Inside a robot's forearm hood, a panel with a push button and connectors stands on two supports, one each side. Yearly need: 600. I would like one part for both sides.

Datums are the forearm's centre plane and the ledges the supports stand on. Each ledge starts at 61 from the centre plane and has M5 threads, 12 deep, at 69 from the centre plane and ±22 along the arm; a wall rises at 77. The panel's underside is at height 231.5, with M4 screws from above at 56 from the centre plane, ±22 along.

One support also carries a cable clamp. Its mounting face must stand 42 from the centre plane, facing it, with M4 threads at height 119, ±13 along.

A hand on the panel may push sideways with 50 N. Dry, enclosed.

I make a C from one strip of sheet, with foot and head both turned outward from an upright 42 mm from the centre plane. The foot is 34 long and ends 1 mm short of the wall. The head is 21 long.

The sideways push decides the thickness. If one leg takes all 50 N, the bending moment at its foot is 50 × 231.5 = 11.6 N m. On a section 70 × 3 that gives 110 MPa. The foot spans from the upright to the ledge and carries the moment on to its screws, where two holes leave 59 mm of width: up to 131 MPa. DC01 yields from about 140 MPa, so it bears both, the second with little to spare. At 2 mm they would be about 250 and 294 MPa, and the leg could stay bent.

The strip is laser-cut, bent twice and zinc plated. The foot has 5.5 mm holes for the M5 screws. Clinch nuts in the head take the panel's screws, so nobody has to hold a nut under it. The holes for the cable clamp are cut in every leg, which lets one part serve both sides.

The part in FreeCAD (millimetres):

```python
"""Panel leg. z = 0 is the ledge; y = 0 is the upright's inner face, 42 from the forearm's centre plane, and +y points outward.
Sizes that end in _Z are heights above the floor that the robot stands on."""

import FreeCAD as App
import Part
from FreeCAD import Vector

CLEARANCE = {3: 3.4, 4: 4.5, 5: 5.5, 6: 6.6, 8: 9, 16: 18}
CLINCH_HOLE = {3: 4.2, 4: 5.4, 5: 6.4}


def pairs(places):
    """Each place and its mirror image across the x axis."""
    return [(x, side * y) for x, y in places for side in (1, -1)]


def shifted(places, dx, dy=0):
    return [(x + dx, y + dy) for x, y in places]


BRACKET_SCREWS = pairs([(-13, 13)])
FORE_BRACKET_Z = 600
LOW_LEDGE_Z = 468
HOOD_WALL = 2.5
WELL_Z = 707
PANEL_T = 5
PANEL_Z = WELL_Z - HOOD_WALL
LEG_Y, LEG_T, LEG_W, LEG_FOOT, LEG_HEAD = 42, 3, 70, 34, 21
LEG_SCREWS, PANEL_SCREWS = pairs([(22, 69), (-22, 69)]), pairs([(22, 56), (-22, 56)])

LEG_H = PANEL_Z - PANEL_T - LOW_LEDGE_Z
LEG_FOOT_HOLES, LEG_HEAD_HOLES = shifted(LEG_SCREWS[::2], 0, -LEG_Y), shifted(PANEL_SCREWS[::2], 0, -LEG_Y)
LEG_BRACKET_H = FORE_BRACKET_Z - LOW_LEDGE_Z


def bend_edges(shape, y):
    """The edges across the leg's full width at this y."""
    return [e for e in shape.Edges
            if abs(e.BoundBox.XLength - LEG_W) < 1e-3 and abs(e.CenterOfMass.y - y) < 1e-3]


profile = [
    (LEG_HEAD, LEG_H), (0, LEG_H), (0, 0), (LEG_FOOT, 0),
    (LEG_FOOT, LEG_T), (LEG_T, LEG_T), (LEG_T, LEG_H - LEG_T), (LEG_HEAD, LEG_H - LEG_T),
]
points = [Vector(-LEG_W / 2, y, z) for y, z in profile]
part = Part.Face(Part.makePolygon(points + points[:1])).extrude(Vector(LEG_W, 0, 0))

# square bends of inside radius LEG_T
part = part.makeFillet(2 * LEG_T, bend_edges(part, 0))
part = part.makeFillet(LEG_T, bend_edges(part, LEG_T))

holes = [Part.makeCylinder(CLEARANCE[5] / 2, LEG_T, Vector(x, y, 0)) for x, y in LEG_FOOT_HOLES]
holes += [Part.makeCylinder(CLINCH_HOLE[4] / 2, LEG_T, Vector(x, y, LEG_H - LEG_T)) for x, y in LEG_HEAD_HOLES]
holes += [Part.makeCylinder(CLINCH_HOLE[4] / 2, LEG_T, Vector(-v, 0, LEG_BRACKET_H + u), Vector(0, 1, 0))
          for u, v in BRACKET_SCREWS]

result = part.cut(holes)
Part.show(result)
```
